Beside a camera station, customers clamp a lamp of up to 2 kg to a short horizontal rail. Their clamps grip a 30 mm square section by its two sides and need at least 290 mm of length to choose from. The rail lies on a flat bar, 30 mm wide and 236 mm long, centred under it. Two M6 cap screws, 90 mm to each side of the middle, pass down through rail and bar into nuts in the frame; their heads must not get in a clamp's way. It is used indoors, and 50 are made a year.

The clamps fix the outside at 30 x 30 mm, and the load is small, so sawn square tube in 6063-T6 with a 2 mm wall is enough. With 20 N at the very end, 45 mm beyond the supporting bar, the stress is 900 / 1,960 = 0.5 MPa.

I cut it 326 mm long, which gives the clamps 290 mm with some to spare. Each screw gets two holes in line: 11 mm in the top wall, which lets the 10 mm head drop through, and 6.6 mm in the bottom wall, on which the head seats. All four outer faces then stay free of screw heads, and tightening presses only on the lower wall and can't crush the tube.

The model, in build123d:

```python
"""Accessory rail."""

from itertools import product as combinations
from build123d import *

UP = (0, 0, 1)
DOWN = (0, 0, -1)
HANGING = (Align.CENTER, Align.CENTER, Align.MAX)
CLEARANCE = {3: 3.4, 4: 4.5, 5: 5.5, 6: 6.6, 8: 9}
COUNTERBORE = {3: 6, 4: 7.5, 5: 9.5, 6: 11, 8: 14}
BEAM = 30
ACCESSORY_L = 326
ACCESSORY_WALL = 2
RISER_PITCH = 180


def both(half):
    return (-half, half)


def spots(*coordinates):
    """Every point that the given x, y and z values make."""
    return list(combinations(*(c if isinstance(c, (tuple, list)) else (c,) for c in coordinates)))


def hole(points, way, d, depth, end="through", tap=None, fit=None, deep=None, mouth=None):
    """Holes in a face that looks toward way. They end "through", in the drill's "point" or "flat", and are tapped or sized H7 as far as deep."""
    with Locations(*(Plane(point, z_dir=way) for point in points)):
        Cylinder(d / 2, depth, align=HANGING, mode=Mode.SUBTRACT)
        if tap or fit:
            Cylinder((tap or fit) / 2, deep or depth, align=HANGING, mode=Mode.SUBTRACT)
        if mouth:
            Cone(d / 2, mouth / 2, (mouth - d) / 2, align=HANGING, mode=Mode.SUBTRACT)
        if end == "point":
            with Locations((0, 0, -depth)):
                Cone(0, d / 2, 0.3 * d, align=HANGING, mode=Mode.SUBTRACT)


with BuildPart() as rail:
    with BuildSketch(Plane.XZ):
        Rectangle(BEAM, BEAM)
        Rectangle(BEAM - 2 * ACCESSORY_WALL, BEAM - 2 * ACCESSORY_WALL, mode=Mode.SUBTRACT)
    extrude(amount=ACCESSORY_L / 2, both=True)
    hole(spots(0, both(RISER_PITCH / 2), BEAM / 2), UP, COUNTERBORE[6], ACCESSORY_WALL)
    hole(spots(0, both(RISER_PITCH / 2), -BEAM / 2), DOWN, CLEARANCE[6], ACCESSORY_WALL)

result = rail.part
```
